One lens group of a microscope objective is shifted sideways at the factory until the image is free of coma, then clamped for good. This part carries that group.

Measured forward from its rear face:

- Flat neighbours touch it at 0 and at 11. Their openings are 24.2 mm behind and 22.8 mm in front.
- It lies in a 26.4 mm bore and must be able to move 0.15 mm in any direction.
- Three M1.4 set screws, 120 degrees apart at height 5.5, push it inward. They must not press on the glass.
- The cemented triplet is 23.6 mm across. Its rear face bulges backward at 64 mm radius, with the vertex at 0.27. Its front rim lies at 10.4.
- The light is 22.6 mm wide.
- Clamping and collision together press it with 440 N along the axis.
- Service is at 5 to 40 C, and 3,000 are built a year.

Free movement comes from the outside diameter: 26.1 mm in a 26.4 mm bore leaves 0.15 mm all round. The end faces are flat and square, so the cell slides without tilting and friction holds it once it is clamped.

The screws bear on a plain wall, 1.2 mm thick. Behind it the 23.7 mm bore stands 0.05 mm clear of the glass. Adhesive goes only into the conical well at the front, as a paste that doesn't run down, so the wall stays free of the lens where the screws push.

The triplet rests on the edge of a 22.8 mm seat, 1.29 mm above the rear face, just outside the light while centred; a full shift shades one side by 0.05 mm. It drops in from the front until it meets that edge.

The cell is turned from brass, with seat and bore cut in one chucking, and blackened against stray light.

The model, in FreeCAD:

```python
"""Centring cell."""

from math import copysign, sqrt
import FreeCAD as App
import Part
from FreeCAD import Vector

PARFOCAL, WORKING_DISTANCE = 95, 20
SHOULDER_Z = 5
TIP_Z = SHOULDER_Z + PARFOCAL - WORKING_DISTANCE
EDGE = 0.2
TUBE_BORE = 26.4
RING_L = 9.5
CAP_LIP_Z = 74
FRONT_LENS_D, FRONT_POLISHED_D, FRONT_LENS_SUNK = 22, 20, 0.3
NOSE_CLEAR_D = 21.2
CELL_PLAY = 0.005  # on the diameter; each bore is air-gauged, and its cells are diamond-turned to suit it
CENTRING_PLAY, GLUE_GAP = 0.3, 0.1  # on the diameter
CELL_D, CENTRING_D = (TUBE_BORE - play for play in (CELL_PLAY, CENTRING_PLAY))
LENS_D = 23.6
CLEAR_D = 22.8
REAR_LENS_D = 12
WELL_W, WELL_DEPTH = 0.25, 0.5  # a cone leads each lens in, and leaves a well for the adhesive beside its rim
STACK = {"Nose": 1.4, "Shim": 0.5, "Singlet cell": 3.6, "Centring cell": 11, "First doublet cell": 8.5,
         "Second doublet cell": 7, "Spacer": 18, "Rear cell": 8.5, "Retaining ring": RING_L}  # lengths (the nose's flange only)
STACK_Z = {name: CAP_LIP_Z - sum(list(STACK.values())[:k + 1]) for k, name in enumerate(STACK)}
FACES = [(-38.3, 4.4), (-17, 1.2),  # front meniscus
         (255, 3.6), (-39.1, 0.3),  # singlet
         (72, 5), (-25.7, 1.6), (31.5, 4.5), (-64, 0.3),  # triplet
         (67, 1.5), (25.9, 4.7), (-119, 0.3),  # first doublet
         (22.1, 5.5), (-72, 1.7), (190, 21.3),  # second doublet
         (-38.9, 2), (-14.2, 3), (12.5, 0)]  # negative rear doublet
POLISHED_D = {0: FRONT_POLISHED_D, 13: 22, 16: 10}  # hollow faces that end in a flat land
FLUORIDE = "calcium fluoride crystal"
LENSES = {  # its front face, diameter, six-digit glass code or crystal, grams
    "Front lens": (0, FRONT_LENS_D, 651559, 4.6),
    "Singlet lens": (2, LENS_D, FLUORIDE, 3.6),
    "Triplet front lens": (4, LENS_D, 497816, 5.0),
    "Triplet middle lens": (5, LENS_D, 638424, 5.8),
    "Triplet rear lens": (6, LENS_D, FLUORIDE, 3.9),
    "First doublet front lens": (8, LENS_D, 638424, 3.3),
    "First doublet rear lens": (9, LENS_D, FLUORIDE, 4.2),
    "Second doublet front lens": (11, LENS_D, FLUORIDE, 4.7),
    "Second doublet rear lens": (12, LENS_D, 517642, 2.6),
    "Rear doublet front lens": (14, REAR_LENS_D, 847238, 0.6),
    "Rear doublet rear lens": (15, REAR_LENS_D, 618634, 1.7)}
CELLS = {  # outside diameter, clear diameter of its seat, its lenses from the seat forward
    "Nose": (CELL_D, NOSE_CLEAR_D, ["Front lens"]),
    "Singlet cell": (CELL_D, CLEAR_D, ["Singlet lens"]),
    "Centring cell": (CENTRING_D, CLEAR_D, ["Triplet rear lens", "Triplet middle lens", "Triplet front lens"]),
    "First doublet cell": (CELL_D, CLEAR_D, ["First doublet rear lens", "First doublet front lens"]),
    "Second doublet cell": (CELL_D, POLISHED_D[13], ["Second doublet rear lens", "Second doublet front lens"]),
    "Rear cell": (CELL_D, POLISHED_D[16], ["Rear doublet rear lens", "Rear doublet front lens"])}


def sag(face, d):
    """How far an optical face lies behind its vertex at diameter d."""
    radius, d = FACES[face][0], min(d, POLISHED_D.get(face, d))
    return radius - copysign(sqrt(radius ** 2 - d ** 2 / 4), radius)


def vertex_z(face):
    return TIP_Z - FRONT_LENS_SUNK + sag(0, FRONT_LENS_D) - sum(t for _, t in FACES[:face])


def lens_bore(cell, length):
    """The corners of a cell's bore from its mouth to the edge of its seat, as (diameter, height over its rear face)."""
    _, clear_d, lenses = CELLS[cell]
    (rear, d), front = LENSES[lenses[0]][:2], LENSES[lenses[-1]][0]
    seat = round(vertex_z(rear + 1) - sag(rear + 1, clear_d) - STACK_Z[cell], 2)
    well = round(min(length, vertex_z(front) - sag(front, d) - STACK_Z[cell]) - WELL_DEPTH, 1)
    bore = d + GLUE_GAP
    return [(bore + 2 * WELL_W, length), (bore, well), (bore, seat), (clear_d, seat)]


def section(*corners):
    """The half section of a turned piece, from corners given as (diameter, height)."""
    points = [Vector(d / 2, 0, z) for d, z in corners]
    return Part.Face(Part.makePolygon(points + points[:1]))


def rim(part, d, z):
    """The round edge of diameter d at height z."""
    return [e for e in part.Edges if isinstance(e.Curve, Part.Circle)
            and abs(2 * e.Curve.Radius - d) < 1e-4 and abs(e.Curve.Center.z - z) < 1e-4]


name = "Centring cell"

(d, clear_d, _), length = CELLS[name], STACK[name]
cell = section((clear_d, 0), (d, 0), (d, length), *lens_bore(name, length)).revolve(Vector(0, 0, 0), Vector(0, 0, 1), 360)
cell = cell.makeChamfer(EDGE, rim(cell, d, 0) + rim(cell, d, length))

result = cell
Part.show(result)
```
